Wanted: the upper shell of a scroll blower, 200,000 a year, UL 94 V-0. Sizes in mm from the wheel's axis and the blower's underside; the outlet faces −y. The wheel is 73.2 across up to z 7.3, 67 above, and ends at z 28. A brass bearing tube, its 13 head ending at z 30.5, hangs from the shell, weighs some 55 g with its stator and board, and holds a 73 g rotor through 20 g shocks. The driver board, 42 across, top at z 26.8, has 2 mm holes at radius 18.3, at −162°, −110° and 20°; four 1.5 leads leave at −150°. A cover closes the shell at z 8; its loops catch at z 22.2, at (−27.1, −30.1), (15.8, 47.3), (55.5, −18). Frame pins, 3.4 on 6-mm posts: (−21.4, −42.1), (42.7, 41.9), shoulders z 11.7. Frame hooks catch at z 18: (−33.6, −22.7), (−19.3, 39.8), (55.5, −31). Frame cheeks bear on the sides at (−40, 6.7) and (55.5, 0), up to z 22.2. A round label, 43.5 across and 0.2 thick, covers the tube's end and the leads' way out of the top. Duct: y −53, x −1 to 54, z 2 to 30.

The shell must hold the bearing tube true in warm air, so it is PBT-GF30 V0, moulded straight over the tube. A boss of 17 mm grips 3.5 mm of the head with 2 mm of plastic all round; in a shock the rotor, tube, stator and board load it with (0.073 + 0.055) × 20 × 9.81 = 25 N. In a plain seat only shrinkage would hold the tube against a pull toward the inlet, and that slackens in warm air; a twist would then pass through the board's solder joints to the studs. So the plastic fills a groove round the head, 1 mm wide and 0.5 mm deep at z 28.5, and above it a straight knurl of 82 teeth, 0.25 mm deep, against turning. The toothed flank between them, about π × 12.4 × 0.375 = 14.6 mm², bears only 1.7 MPa. Groove and knurl are asked of the tube's designer, within the head's 13 mm and made before the bearing seats are bored, so that these stay true. Below the groove the head stays plain, for the mould to seal on.

Walls are 2 mm with draft. The inner wall runs at 38.5 mm radius on the tongue's side, 5 mm off the blades, and opens into a wider arc toward the outlet. The top is at z 33.

One ear is round and the other slotted toward it, so spacing errors do not jam the pins. Wedge ledges serve the loops, hooks and cheeks. A lip of 0.9 × 1.4 mm steps into the cover and seals the seam.

Three studs enter the board's holes and set its angle. The leads lie in a channel. A finger over it leaves 1.2 mm and pinches three of them by 0.3 mm; the 2 mm gap beside it lets them in.

The part in FreeCAD (millimetres):

```python
"""Housing."""

import math
import FreeCAD as App
import Part
from FreeCAD import Vector

DRAFT, RIB_DRAFT = 1, 0.5
FILM = 0.2  # labels and tape
HEIGHT, SEAM, WALL, EDGE_R = 33, 8, 2, 1
SCROLL_R, SCROLL_SHIFT = 40.5, 7.5  # a narrow arc about the axis runs into a wide one beside it
MOUTH_LEFT, MOUTH_RIGHT, MOUTH_Y = -3, SCROLL_R + 2 * SCROLL_SHIFT, -53
RAMP_Y, FLANGE_Y, MOUTH_TOP = (-44, -47.5), -50, 29.3
TONGUE_END = -72  # degrees
LIP, LIP_H, PLAY = 0.9, 1.4, 0.1  # stepped seam
EAR_OUT, EAR_R, EAR_TOP, EAR_HOLE, POST_D = 6.7, 5, 14, 3.6, 6
EAR_SLOT, LEAD_IN = 4.4, 0.6  # the rear ear is slotted toward the front one; holes and pins are chamfered
LEDGE_W, LEDGE_OUT, HOOK_LEDGE, LEDGE_TOP = 5, 0.8, 1.1, 18  # wedges that the snaps catch on
LOOP_W = 10
LOOP_LEDGE = 22
DIMPLES, DIMPLE_D, DIMPLE_DEEP, PIP_D = [(20, 32), (-27, 13), (-6, -30), (41, -14)], 6, 0.8, 1.6
PANELS = [(31, 36.5, -42, -18.5), (20.5, 26, -42.5, -33), (41.5, 53, -42.5, -20)]  # sunk marking fields
SCRIBE, MARK_DEEP = (23, 56, 9, 9.5), 0.3
CHANNEL_ANGLE, CHANNEL_W, CHANNEL_Z, CHANNEL_WALL = -150, 7.6, 30.3, 1.2
WINDOW, FINGER_FROM, FINGER_L, FINGER_T = (13, 19.5), 36, 5.6, 1.5  # the finger pinches the leads by 0.3
BOSS_R, BOSS_Z, WELL_R = 8.5, 27, 5.25
STUD_R, STUD_ANGLES, STUD_D, STUD_HOLE = 18.3, (-162, -110, 20), 3, 2  # studs that back the board and set its angle
LABEL_D = 43.5
TUBE_Z = (12, 30.5)
TUBE_HEAD_D = 13
GROOVE_Z, GROOVE_DEEP = (28, 29), 0.5  # the plastic fills this groove in the tube's head, against a pull
KNURL_TEETH, KNURL_DEEP = 82, 0.25  # and the straight knurl above it, against turning
SHEETS = 18
SHEET_T = 0.5
STACK_Z = 12.5
STACK_H = SHEETS * SHEET_T
STACK_TOP = STACK_Z + STACK_H
COLLAR_H = 4.1
BOARD_T = 1.2
BOARD_Z = STACK_TOP + COLLAR_H
BOARD_TOP = BOARD_Z + BOARD_T


def polar(r, angle):
    return r * math.cos(math.radians(angle)), r * math.sin(math.radians(angle))


def location(x, y=0, angle=0):
    return App.Placement(Vector(x, y, 0), App.Rotation(Vector(0, 0, 1), angle))


def on_scroll(angle):
    """A place on the scroll wall, with x pointing out of it."""
    shift = SCROLL_SHIFT if angle > 0 else 0
    return location(shift, 0, angle) * location(SCROLL_R + shift)


EARS = [on_scroll(angle) * location(EAR_OUT) for angle in (-117, 50)]
LOOPS = [on_scroll(-132), on_scroll(80), location(MOUTH_RIGHT, -18)]  # hold the cover
HOOKS = [on_scroll(-146), on_scroll(124), location(MOUTH_RIGHT, -31)]  # hold the blower in the frame
CHEEKS = [on_scroll(172), location(MOUTH_RIGHT)]  # bear on the frame's cheeks
LEDGES = [(place, LOOP_LEDGE, LEDGE_OUT) for place in LOOPS + CHEEKS] + [(place, LEDGE_TOP, HOOK_LEDGE) for place in HOOKS]
CHANNEL = location(0, 0, CHANNEL_ANGLE)
STUDS = [polar(STUD_R, angle) for angle in STUD_ANGLES]


def placed(part, place):
    part = part.copy()
    part.Placement = place * part.Placement
    return part


def drafted(plan, z0, z1, angle=DRAFT):
    """A solid that narrows from its plan at z0 on the way to z1.

    Each entry of the plan, counterclockwise, is a point, its way inward,
    and the centre and sweep of the arc that starts there, or None for a line.
    """
    inset = abs(z1 - z0) * math.tan(math.radians(angle))
    ribs = [
        (Vector(x, y, z0), Vector(x + dx * inset, y + dy * inset, z1))
        for (x, y), (dx, dy), _ in plan
    ]
    sides, rims = [], ([], [])
    for (_, _, arc), rib, after in zip(plan, ribs, ribs[1:] + ribs[:1]):
        if arc:
            (x, y), sweep = arc
            sides.append(Part.makeLine(*rib).revolve(Vector(x, y, 0), Vector(0, 0, 1), sweep))
        else:
            sides.append(Part.Face(Part.makePolygon([rib[0], after[0], after[1], rib[1], rib[0]])))
        for rim, start, end in zip(rims, rib, after):
            if start == end:  # the tip of a cone
                continue
            if arc:
                centre = Vector(x, y, start.z)
                middle = centre + App.Rotation(Vector(0, 0, 1), sweep / 2).multVec(start - centre)
                rim.append(Part.Arc(start, middle, end).toShape())
            else:
                rim.append(Part.makeLine(start, end))
    ends = [Part.Face(Part.Wire(rim)) for rim in rims]
    return Part.makeSolid(Part.makeShell(sides + ends))


def block(x0, x1, y0, y1, z0, z1, angle=RIB_DRAFT):
    inset = abs(z1 - z0) * math.tan(math.radians(angle))
    top, low = (inset, 0) if z1 > z0 else (0, inset)
    wedge = Part.makeWedge(
        x0 + top, -max(z0, z1), y0 + top, y0 + low, x0 + low,
        x1 - top, -min(z0, z1), y1 - top, y1 - low, x1 - low,
    )
    return wedge.rotated(Vector(0, 0, 0), Vector(1, 0, 0), -90)


def peg(r, z0, z1, at=(0, 0), angle=RIB_DRAFT):
    base, way = Vector(at[0], at[1], z0), Vector(0, 0, z1 - z0)
    if angle == 0:
        return Part.makeCylinder(r, way.Length, base, way)
    return Part.makeCone(r, r - way.Length * math.tan(math.radians(angle)), way.Length, base, way)


def prism(points, width, plane="XZ"):
    """A side profile, drawn out to both sides of its plane."""
    if plane == "XZ":
        corners, way = [Vector(x, -width / 2, z) for x, z in points], Vector(0, width, 0)
    else:
        corners, way = [Vector(-width / 2, y, z) for y, z in points], Vector(width, 0, 0)
    return Part.Face(Part.makePolygon(corners + corners[:1])).extrude(way)


def scroll(inset, to, angle=DRAFT):
    """The blower's plan at the seam, inset from its outside, drawn out to a height."""
    r, left, right = SCROLL_R - inset, MOUTH_LEFT + inset, MOUTH_RIGHT - inset
    neck_angle = -math.degrees(math.acos(left / r))
    neck = polar(r, neck_angle)
    turn = 180 + neck_angle
    plan = [
        ((left, MOUTH_Y), (1, 1), None),
        ((right, MOUTH_Y), (-1, 1), None),
        ((right, 0), (-1, 0), ((SCROLL_SHIFT, 0), 180)),
        ((-r, 0), (1, 0), ((0, 0), turn)),
    ]
    if angle:
        plan.append((neck, polar(-1, neck_angle), (neck, -turn)))  # the draft rounds the neck
    plan.append((neck, (1, 0), None))
    return drafted(plan, SEAM, to, angle)


def room(to, angle=DRAFT):
    """The air room of a shell, from the seam to a floor; it runs out through the mouth."""
    r, left, right, front = SCROLL_R - WALL, MOUTH_LEFT + WALL, MOUTH_RIGHT - WALL, MOUTH_Y - 5
    back = -97  # the tongue's outside runs on past the neck, up to the cut along the mouth's left wall
    plan = [
        ((right, front), (-1, 0), None),
        ((right, 0), (-1, 0), ((SCROLL_SHIFT, 0), 180)),
        ((-r, 0), (1, 0), ((0, 0), TONGUE_END + 180)),
        (polar(r, TONGUE_END), polar(-1, TONGUE_END), (polar(SCROLL_R - WALL / 2, TONGUE_END), -180)),
        (polar(SCROLL_R, TONGUE_END), polar(1, TONGUE_END), ((0, 0), back - TONGUE_END)),
        (polar(SCROLL_R, back), polar(1, back), None),
        ((front / math.tan(math.radians(back)), front), (0, 0), None),
    ]
    wall_x = left + abs(to - SEAM) * math.tan(math.radians(angle))
    left_wall = block(-10, wall_x, front - 1, WALL / 2 - SCROLL_R, to, SEAM, angle)
    return drafted(plan, SEAM, to, angle).cut(left_wall)


def housing_room():
    roof = HEIGHT - WALL
    air = (
        room(roof)
        .cut(prism([(RAMP_Y[0] + 1, roof), (RAMP_Y[1] + 0.5, MOUTH_TOP), (MOUTH_Y - 6, MOUTH_TOP), (MOUTH_Y - 6, roof)], 120, "YZ"))
        .cut(peg(BOSS_R, roof, BOSS_Z, angle=DRAFT))
    )
    for at in STUDS:
        air = air.cut(peg(STUD_D / 2, roof, BOARD_TOP, at)).cut(peg(STUD_HOLE / 2 - PLAY, BOARD_TOP, BOARD_Z, at, 10))
    duct = block(WINDOW[1], SCROLL_R + 1, -CHANNEL_WALL, CHANNEL_W + CHANNEL_WALL, roof, CHANNEL_Z - CHANNEL_WALL)
    return air.cut(placed(duct, CHANNEL))


def ear_shapes(r, reach, top):
    """Both ears, or their pockets: round at the hole, and reaching back toward the scroll."""
    plan = [
        ((0, -r), (0, 1), ((0, 0), 180)),
        ((0, r), (0, -1), None),
        ((-reach, r), (1, -1), None),
        ((-reach, -r), (1, 1), None),
    ]
    shape = drafted(plan, SEAM, top)
    return [placed(shape, ear) for ear in EARS]


def ear_holes(wider, z0, z1, angle):
    r, shift = EAR_HOLE / 2 + wider, (EAR_SLOT - EAR_HOLE) / 2
    hole = peg(r, z0, z1, angle=angle)
    plan = [
        ((shift, -r), (0, 1), ((shift, 0), 180)),
        ((shift, r), (0, -1), None),
        ((-shift, r), (0, -1), ((-shift, 0), 180)),
        ((-shift, -r), (0, 1), None),
    ]
    slot = drafted(plan, z0, z1, angle)
    return [placed(hole, EARS[0]), placed(slot, EARS[1])]


def ear_pockets():
    roof = EAR_TOP - WALL
    return ear_shapes(POST_D / 2 + 0.3, EAR_OUT - 0.2, roof) + ear_holes(LEAD_IN, roof, roof + LEAD_IN, 45)


def ledge_room(top):
    return block(-1, 6, -LEDGE_W / 2, LEDGE_W / 2, SEAM, top)


def ledge(top, out):
    return prism([(-1, SEAM), (0, SEAM), (out, top - 1), (out - 0.02, top), (-1, top)], LOOP_W).common(ledge_room(top))


housing = scroll(0, HEIGHT)
top_face = max(housing.Faces, key=lambda face: face.CenterOfMass.z)
housing = housing.makeFillet(EDGE_R, [e for e in top_face.Edges if isinstance(e.Curve, Part.Circle) and e.Length > 10])
for ear in ear_shapes(EAR_R, EAR_OUT + 1, EAR_TOP):
    housing = housing.fuse(ear)
for place, top, out in LEDGES:
    housing = housing.fuse(placed(ledge(top, out), place))
housing = housing.fuse(scroll(WALL - LIP, SEAM - LIP_H, 0))
housing = housing.cut(room(SEAM - LIP_H, 0))
for hollow in [housing_room(), *ear_pockets(), *ear_holes(0, SEAM, EAR_TOP, 0)]:
    housing = housing.cut(hollow)

# the ramp behind the mouth's flange
ramp = prism(
    [(RAMP_Y[0], HEIGHT), (RAMP_Y[1], MOUTH_TOP + 1.6), (FLANGE_Y, MOUTH_TOP + 1.6), (FLANGE_Y - 0.1, HEIGHT)],
    MOUTH_RIGHT - MOUTH_LEFT - 2 * WALL - 0.4,
    "YZ",
)
housing = housing.cut(ramp.translated(Vector((MOUTH_LEFT + MOUTH_RIGHT) / 2, 0, 0)))

# seat of the bearing tube with its rib and teeth, the well over it, and the label's recess
knurl = [
    Vector(*polar(TUBE_HEAD_D / 2 - k % 2 * KNURL_DEEP, 180 * k / KNURL_TEETH), GROOVE_Z[1])
    for k in range(2 * KNURL_TEETH)
]
housing = (
    housing.cut(peg(TUBE_HEAD_D / 2 - GROOVE_DEEP, BOSS_Z, TUBE_Z[1], angle=0))
    .cut(peg(TUBE_HEAD_D / 2, BOSS_Z, GROOVE_Z[0], angle=0))
    .cut(Part.Face(Part.makePolygon(knurl + knurl[:1])).extrude(Vector(0, 0, TUBE_Z[1] - GROOVE_Z[1])))
    .cut(peg(WELL_R, HEIGHT, TUBE_Z[1]))
    .cut(peg(LABEL_D / 2 + 0.4, HEIGHT, HEIGHT - FILM))
)

# the leads' window and channel, with a finger that keeps them down
finger = block(FINGER_FROM, 50, -1, FINGER_L, HEIGHT - FINGER_T, HEIGHT + 1)
channel = block(WINDOW[0] + 1, 45, 0, CHANNEL_W, HEIGHT, CHANNEL_Z).cut(finger)
window = block(WINDOW[0], WINDOW[1] - 0.1, -1, CHANNEL_W + 1, HEIGHT, HEIGHT - WALL)
housing = housing.cut(placed(channel, CHANNEL)).cut(placed(window, CHANNEL))

# dimples, one of which holds the gate, and marking fields
for at in DIMPLES:
    housing = housing.cut(peg(DIMPLE_D / 2, HEIGHT, HEIGHT - DIMPLE_DEEP, at, 10))
    housing = housing.fuse(peg(PIP_D / 2, HEIGHT - DIMPLE_DEEP, HEIGHT - 0.1, at))
for field in (*PANELS, SCRIBE):
    housing = housing.cut(block(*field, HEIGHT, HEIGHT - MARK_DEEP))

result = housing.removeSplitter()
Part.show(result)
```
